During tool changes this key holds the shank of a milling head at a fixed angle. It rides on a spring-loaded sleeve round a pin, and its end sits in a notch in a ring on the shank. In the machine it is pushed down 6 mm of its 7 mm travel, and the ring must spin free at 4,000 rpm.

Distances are from the pin's axis toward the shank; heights are from the underside of the guide screw's head, which stops the key's upper face.

- Sleeve: M22 thread through the key, 34 mm flange below, 32 mm nut above.
- Guide screw: 5.98 mm shoulder at 24.5. It keeps the key from swinging.
- Ring's flange: edge at 34.5, from -2.5 to +1. Its notch is 16 mm wide, with a floor at 41.3 and 3 mm corner radii.
- Ring's groove below the flange: floor at 40, down to -12.

The spring lifts with 33 to 46 N. The key must find the notch again by itself, in coolant and chips. 1,000 a year.

A flat finger does the locking, so the key can be a plate. I laser cut it from 3 mm C45, which needs no die, mill the tip and the guide hole, then harden and blacken it.

The finger ends at 39.3 mm. That is 4.8 mm inside the flange's edge when locked, and 0.7 mm clear of the groove's floor when the ring spins. At full travel the tip has 2 mm of air below it.

A laser edge is too coarse for the notch. The finger is cut 16.6 mm wide, and its last 6 mm are milled to 15.85 mm, for 0.15 mm of play. The upper corners slope at 20° over 1.6 mm. They let the tip enter when it is up to 0.6 mm off to either side, and leave 0.9 mm of straight flank in the notch.

The tip's corners are rounded by 2 mm, because square ones would touch the radii in the notch.

The 6.1 mm guide hole has 0.12 mm of play on the screw. A laser edge is too coarse for that too, so the hole is cut at 5.4 mm and milled to size with the tip. The 22.4 mm bore clears the thread.

The model, in FreeCAD:

```python
"""Lock key.

The pin's axis is x = y = 0. z = 0 is the key's underside, so the brief's zero height is z = 3.
PIN_X, GUIDE_X and FINGER_TIP count from the shank's axis.
"""

import math

import FreeCAD as App
import Part
from FreeCAD import Vector

NOTCH_W = 16
PIN_X = -65
SLEEVE_D = 34
LATCH_BORE = 22.4
LATCH_T, FINGER_W, FINGER_TIP, FINGER_R, FINGER_BLEND = 3, 16.6, -25.7, 2, 3
TIP_W, TIP_L, TIP_LEAD, TIP_ANGLE = NOTCH_W - 0.15, 6, 1.6, 20  # the end of the finger, fitted to the notch
GUIDE_X = -40.5
GUIDE_HOLE_D = 6.1


def upright_edges(shape, x_min, x_max):
    return [
        e for e in shape.Edges
        if abs(e.CenterOfMass.z - LATCH_T / 2) < 1e-3 and x_min < e.CenterOfMass.x < x_max
    ]


def tip_section():
    """Its upper corners lead into the notch."""
    low = TIP_W / 2
    high = low - TIP_LEAD * math.tan(math.radians(TIP_ANGLE))
    return Part.Face(Part.makePolygon([
        Vector(0, -low, 0),
        Vector(0, low, 0),
        Vector(0, low, LATCH_T - TIP_LEAD),
        Vector(0, high, LATCH_T),
        Vector(0, -high, LATCH_T),
        Vector(0, -low, LATCH_T - TIP_LEAD),
        Vector(0, -low, 0),
    ]))


finger_l = FINGER_TIP - PIN_X

key = Part.makeCylinder(SLEEVE_D / 2, LATCH_T)
key = key.fuse(Part.makeBox(finger_l, FINGER_W, LATCH_T, Vector(0, -FINGER_W / 2, 0))).removeSplitter()
key = key.makeFillet(FINGER_BLEND, upright_edges(key, 1, SLEEVE_D / 2))
key = key.makeFillet(FINGER_R, upright_edges(key, finger_l - 0.01, finger_l + 0.01))

tip_start = Vector(finger_l - TIP_L, 0, 0)
tip = tip_section().extrude(Vector(TIP_L, 0, 0)).translated(tip_start)
around_tip = Part.makeBox(TIP_L, SLEEVE_D, LATCH_T, tip_start - Vector(0, SLEEVE_D / 2, 0)).cut(tip)
key = key.cut(around_tip)

key = key.cut(Part.makeCylinder(LATCH_BORE / 2, LATCH_T + 2, Vector(0, 0, -1)))
key = key.cut(Part.makeCylinder(GUIDE_HOLE_D / 2, LATCH_T + 2, Vector(GUIDE_X - PIN_X, 0, -1)))

result = key.removeSplitter()
Part.show(result)
```
